Each lift motor of a drone hangs from a bracket that grips the end of a carbon boom, 16 mm in diameter. Wanted is the lower half of that grip. Distances run along the boom from the motor's axis. The upper half is 32 mm wide and grips from 22 to 44 mm; its four M3 screws come down 12.5 mm either side of the boom, at 27 and 39 mm, and reach 5.2 mm below the boom's axis. The motor lifts with up to 16.8 N and runs hot. Three motor leads pass underneath, and a propeller's blades pass 31 mm below the boom's axis, so keep within 15 mm of that axis. With four motors an aircraft, that makes 80 a year.

Lift at the motor tries to lever the bracket off the boom. Taken about the grip's far end, the two nearer screws carry 16.8 x 44/17 = 43 N together. That is small, but the grip must not loosen with heat, as a printed plastic one would. I mill it from 6061 bar in two set-ups and anodise it.

The flanges are 4.5 mm thick and tapped M3, so no loose nuts are needed above the propeller. Their faces stop 0.3 mm short of the boom's axis, so the screws squeeze the tube before the halves can meet.

Round the boom the metal is thinned to a shell, 2 mm at the crown and 1.5 mm at the sides. It reaches only 10 mm below the axis. Its lower edges are rounded to 5 mm, which saves weight. The motor leads bend round the shell's two ends, though, and square edges there could chafe through the insulation as the boom shakes, and short the motor. So the lower edge of each end is rounded to 1 mm, which leaves the other 1 mm of the crown's thickness as a flat end face.

The model, in FreeCAD:

```python
"""Mount cap, drawn upside down: z = 0 is the boom's axis, and z points down. The motor's axis is at y = 0, and the grip lies toward -y."""

import FreeCAD as App
import Part
from FreeCAD import Vector

RIGHT, LEFT = SIDES = (1, -1)
BOOM_D = 16
MOUNT_W = 32
MOUNT_CLAMP = (-22, -44)
MOUNT_GAP = 0.3
HUMP_W = 19
HUMP_H = 10
CAP_T = 4.5
CAP_R = 5
END_R = 1  # the motor leads bend round the shell's ends
MOUNT_SCREWS = [(side * 12.5, y) for side in SIDES for y in (-27, -39)]
MOUNT_CORNER = 2
MOUNT_L = MOUNT_CLAMP[0] - MOUNT_CLAMP[1]


def hump(foot, radius):
    """The shell over the boom."""
    shell = Part.makeBox(HUMP_W, MOUNT_L, HUMP_H - foot, Vector(-HUMP_W / 2, MOUNT_CLAMP[1], foot))
    # the two long top edges
    sides = [
        e for e in shell.Edges
        if abs(e.CenterOfMass.z - HUMP_H) < 1e-4 and abs(e.CenterOfMass.x) > 1e-4
    ]
    shell = shell.makeFillet(radius, sides)
    # the top edges of the ends; the fillet runs on down both sides
    ends = [
        e for e in shell.Edges
        if abs(e.CenterOfMass.z - HUMP_H) < 1e-4 and abs(e.CenterOfMass.x) < 1e-4
    ]
    return shell.makeFillet(END_R, ends)


plate = Part.makeBox(MOUNT_W, MOUNT_L, CAP_T, Vector(-MOUNT_W / 2, MOUNT_CLAMP[1], MOUNT_GAP))
corners = [e for e in plate.Edges if abs(e.CenterOfMass.z - MOUNT_GAP - CAP_T / 2) < 1e-4]
plate = plate.makeFillet(MOUNT_CORNER, corners)
for x, y in MOUNT_SCREWS:
    plate = plate.cut(Part.makeCylinder(1.5, CAP_T + 2, Vector(x, y, MOUNT_GAP - 1)))  # M3

cap = plate.fuse(hump(MOUNT_GAP, CAP_R)).removeSplitter()
boom = Part.makeCylinder(BOOM_D / 2, 4 * MOUNT_W, Vector(0, -2 * MOUNT_W, 0), Vector(0, 1, 0))
cap = cap.cut(boom).removeSplitter()

result = cap
Part.show(result)
```
